- A loose, ornamental lid for a gold-coloured trophy cup, lifted by a knob on top and put back in any position.
- Datum: the top of the bowl's rim.
- Bowl: the mouth is 103 mm across, with an upright wall from 1 to 14 mm down. The rim is a rounded bead, 2.5 mm thick and 108 mm across.
- Knob (the program's "finial"): its foot is 18 mm across and stands on the lid's top. The foot is a shallow cone, 0.1 mm lower at the screw hole than at its edge. Two moulding nibs, up to 0.5 mm high, stick out of it at radius 5.5 mm, at any angle.
- An M3 × 16 screw with a 7 mm washer holds the knob from below, with about 170 N. The knob's nut ends 9.4 mm above its foot.
- Room: the lid's top may stand up to 41.5 mm above the rim, as the knob adds 40.5 mm and the whole cup is to be 360 mm tall.
- Mass: under 80 g.
- Indoors, 0 to 35 °C; 5,000 a year.

The lid should drop on without aiming, so its own weight holds it. A flange 107 mm across rests on the rim, and a skirt 102 mm across and 4 mm deep centres it with 0.5 mm of clearance all round.

I mould it in ABS, nominally 2 mm thick, and metallise it. The three leaf ornaments are then cut once in the mould's cavity, standing about 0.5 to 1.3 mm proud, with no work on each lid. A fully round berry at the root of each ornament would undercut the cavity by 0.2 mm on its outer side, and catch as the mould opens. So below its widest level, 6 mm above the rim, the berry's side runs straight down to the dome. The dome rises in steps to a top at 41.5 mm, which dips 0.1 mm towards the screw hole to match the knob's foot.

The knob must sit flat in spite of its nibs. A ring groove at radius 5.5 mm, 3 mm wide and 0.8 mm deep, clears them at any angle. The seat is thickened to 2.5 mm, so 1.7 mm remains under the groove for the melt to pass. With that seat and the washer, the 16 mm screw still reaches 3.6 mm beyond the nut.

CAD program (FreeCAD, mm):

```python
"""Lid."""

import math
import FreeCAD as App
import Part
from FreeCAD import Vector

DRAFT = 1.5
SLOPE = math.tan(math.radians(DRAFT))
GATE_ROOM = 0.8  # keeps a gate's nib, up to 0.5 high, off the next piece
M3_HOLE = 3.4
MOUTH_R = 51.5
VEIN_W = 0.7
LID_H, COLLAR_R = 41.5, 9
DOME = [(44, 3.5), (38, 13, 22), (25.5, 17.5)]
LID = [(53.5, 0), (53.5, 1.5, 1), (48.5, 1.5), (48.5, 3.5, 1.5), *DOME, (25.5, 19, 0.5), (24.5, 19), (17, 25, 16),
       (14, 37.5, 0.3), (13.5, 37.5), (13.5, 39, 0.8), (12.5, 39), (12.5, 40, 0.8), (11, 40), (11, LID_H, 1), (COLLAR_R, LID_H)]
LID_WALL, LID_PLAY, SKIRT_H, SKIRT_T = 2, 0.5, 4, 1.5
SKIRT_R = MOUTH_R - LID_PLAY
SEAT_DIP = 0.1  # draft under the finial's collar
NIB_CIRCLE, NIB_GROOVE_W = 5.5, 3  # groove for the gates of the finial
LID_SEAT_T = 2.5  # thicker than the wall, so that the melt passes under the groove
LID_ROOM = [(NIB_CIRCLE + NIB_GROOVE_W / 2, LID_H - LID_SEAT_T), (9.5, LID_H - LID_WALL, 1), (12.5, 36, 2), (15, 24.5, 17),
            (23.5, 17.5), (24, 16), (37, 11.5, 20), (43, 1.8, 1), (47, 1.8, 0.5), (47, 0, 0.8)]
RELIEFS, RELIEF_TURN, RELIEF_LOW, RELIEF_HIGH = 3, 48, 0.4, 0.9
LEAF, LEAF_TIP = [(41.5, 0), (39, 12.5), (29.5, 23.5), (33.5, 11), (36.5, 0)], 0.6
MIDRIB, MIDRIB_W = [(39.5, 4), (36.5, 12), (31.5, 20.5)], 0.8
LEAF_VEINS, LEAF_VEIN_LENGTH, LEAF_VEIN_ANGLE = (0.2, 0.4, 0.6, 0.8), 4, 45
FAN_ROOT, FAN, PETALS = (41, 0), 80, 5
PETAL = [(-1, 1), (-14.5, 3, 2.3), (-14.5, -3, 2.3), (-1, -1)]
PETAL_HOLLOW = [(-1, 0, 0.3), (-13.5, 1.5, 1.2), (-13.5, -1.5, 1.2)]
BERRY_AT, BERRY_R = (41, 0, 6), 2.2

ORIGIN, UP = Vector(0, 0, 0), Vector(0, 0, 1)


def rounded(corners):
    """The face within the corners of a section, each with its own radius."""
    turns = []
    for i, (x, y, *radius) in enumerate(corners):
        corner = Vector(x, y, 0)
        if not radius:
            turns.append([corner])
            continue
        r = radius[0]
        before = (Vector(*corners[i - 1][:2]) - corner).normalize()
        after = (Vector(*corners[(i + 1) % len(corners)][:2]) - corner).normalize()
        half = before.getAngle(after) / 2
        reach = r / math.tan(half)
        middle = corner + (before + after).normalize() * (r / math.sin(half) - r)
        turns.append([corner + before * reach, middle, corner + after * reach])

    edges = []
    for i, turn in enumerate(turns):
        if len(turn) == 3:
            edges.append(Part.Arc(*turn).toShape())
        edges.append(Part.LineSegment(turn[-1], turns[(i + 1) % len(turns)][0]).toShape())
    return Part.Face(Part.Wire(edges))


def section(corners):
    """The upright face between these corners and the axis, ready to revolve."""
    face = rounded([(0, corners[0][1]), *corners, (0, corners[-1][1])])
    return face.rotated(ORIGIN, Vector(1, 0, 0), 90)


def grown(corners, out, up=0):
    """A body that stands proud of another's section, for a relief on it."""
    body = section([(r + out, z + up, *radius) for r, z, *radius in corners]).revolve(ORIGIN, UP, 360)
    return body.rotated(ORIGIN, UP, 100)


def fan(corners):
    petal = rounded(corners).extrude(UP * LID_H)
    petals = []
    for i in range(PETALS):
        angle = -FAN / 2 + i * FAN / (PETALS - 1)
        petals.append(petal.rotated(ORIGIN, UP, angle))
    return petals[0].multiFuse(petals[1:]).removeSplitter().translated(Vector(*FAN_ROOT, 0))


def within_arcs(points):
    """The face within a closed chain of arcs, with every second point in the middle of an arc."""
    edges = [Part.Arc(*points[i:i + 3]).toShape() for i in range(0, len(points) - 1, 2)]
    return Part.Face(Part.Wire(edges))


def leaf_tip(outer, inner, radius):
    """Start, middle and end of the fillet between the outer and the inner circle of a leaf."""
    to_outer, to_inner = outer.Radius - radius, inner.Radius + radius
    across = inner.Center - outer.Center
    distance = across.Length
    across.normalize()
    along = (to_outer ** 2 - to_inner ** 2 + distance ** 2) / (2 * distance)
    aside = math.sqrt(to_outer ** 2 - along ** 2)
    centre = outer.Center + across * along + Vector(across.y, -across.x, 0) * aside
    start = outer.Center + (centre - outer.Center).normalize() * outer.Radius
    end = inner.Center + (centre - inner.Center).normalize() * inner.Radius
    middle = centre + ((start - centre) + (end - centre)).normalize() * radius
    return start, middle, end


def ornament():
    """In plan: a fan of petals between two leaves, and the hollows and veins in them."""
    leaf = [Vector(x, y, 0) for x, y in LEAF]
    tip = leaf_tip(Part.Circle(*leaf[:3]), Part.Circle(*leaf[2:]), LEAF_TIP)
    above = [*leaf[:2], *tip, *leaf[3:]]
    below = [Vector(p.x, -p.y, 0) for p in reversed(above)]
    leaves = within_arcs(above + below[1:])
    outline = leaves.extrude(UP * LID_H).fuse(fan(PETAL)).removeSplitter()

    start, middle, end = [Vector(*point) for point in MIDRIB]
    midrib = Part.Arc(start, middle, end).toShape()
    centre = midrib.Curve.Center
    first, last = midrib.FirstParameter, midrib.LastParameter
    sides = [(p - centre).normalize() * (MIDRIB_W / 2) for p in (start, middle, end)]
    grooves = within_arcs([
        start + sides[0], middle + sides[1], end + sides[2],
        end + midrib.tangentAt(last) * (MIDRIB_W / 2),
        end - sides[2], middle - sides[1], start - sides[0],
        start - midrib.tangentAt(first) * (MIDRIB_W / 2),
        start + sides[0],
    ]).extrude(UP * LID_H)
    for t in LEAF_VEINS:
        at = first + t * (last - first)
        root, along = midrib.valueAt(at), midrib.tangentAt(at)
        for angle in (-LEAF_VEIN_ANGLE, LEAF_VEIN_ANGLE):
            heading = math.atan2(along.y, along.x) + math.radians(angle)
            ahead = Vector(math.cos(heading), math.sin(heading), 0)
            tip = root + ahead * LEAF_VEIN_LENGTH
            cap = ahead * (VEIN_W / 2)
            side = Vector(-cap.y, cap.x, 0)
            vein = Part.Wire([
                Part.LineSegment(root + side, tip + side).toShape(),
                Part.Arc(tip + side, tip + cap, tip - side).toShape(),
                Part.LineSegment(tip - side, root - side).toShape(),
                Part.Arc(root - side, root - cap, root + side).toShape(),
            ])
            grooves = grooves.fuse(Part.Face(vein).extrude(UP * LID_H))
    grooves = grooves.removeSplitter()
    grooves = grooves.fuse(grooves.mirror(ORIGIN, Vector(0, 1, 0))).fuse(fan(PETAL_HOLLOW))
    return outline, grooves


lean = SKIRT_H * SLOPE
lid = section(
    [(SKIRT_R - lean, -SKIRT_H, LID_PLAY), (SKIRT_R, 0), *LID, (M3_HOLE / 2, LID_H - SEAT_DIP)]
).revolve(ORIGIN, UP, 360)

outline, grooves = ornament()
relief = outline.common(grown(DOME, RELIEF_HIGH, RELIEF_HIGH)).cut(
    grooves.cut(grown(DOME, RELIEF_LOW, RELIEF_LOW))
).removeSplitter()

# round above its widest level and straight below, so that it leaves the mould
low, corner = Vector(0, 0, -BERRY_R), Vector(-BERRY_R, 0, -BERRY_R)
widest, top = Vector(-BERRY_R, 0, 0), Vector(0, 0, BERRY_R)
shoulder = Vector(-BERRY_R * math.sqrt(0.5), 0, BERRY_R * math.sqrt(0.5))
berry = Part.Face(Part.Wire([
    Part.LineSegment(low, corner).toShape(),
    Part.LineSegment(corner, widest).toShape(),
    Part.Arc(widest, shoulder, top).toShape(),
    Part.LineSegment(top, low).toShape(),
])).revolve(ORIGIN, UP, 360).translated(Vector(*BERRY_AT))

for i in range(RELIEFS):
    turn = RELIEF_TURN + i * 360 / RELIEFS
    lid = lid.fuse(relief.rotated(ORIGIN, UP, turn))
    lid = lid.fuse(berry.rotated(ORIGIN, UP, turn))

room = section([*LID_ROOM, (SKIRT_R - SKIRT_T, 0), (SKIRT_R - SKIRT_T + lean, -SKIRT_H)])
lid = lid.cut(room.revolve(ORIGIN, UP, 360))
groove_floor = Vector(0, 0, LID_H - GATE_ROOM)
nib_groove = Part.makeCylinder(NIB_CIRCLE + NIB_GROOVE_W / 2, GATE_ROOM, groove_floor).cut(
    Part.makeCylinder(NIB_CIRCLE - NIB_GROOVE_W / 2, GATE_ROOM, groove_floor)
)
lid = lid.cut(nib_groove)
lid = lid.cut(Part.makeCylinder(M3_HOLE / 2, LID_H))

result = lid.removeSplitter()
Part.show(result)
```
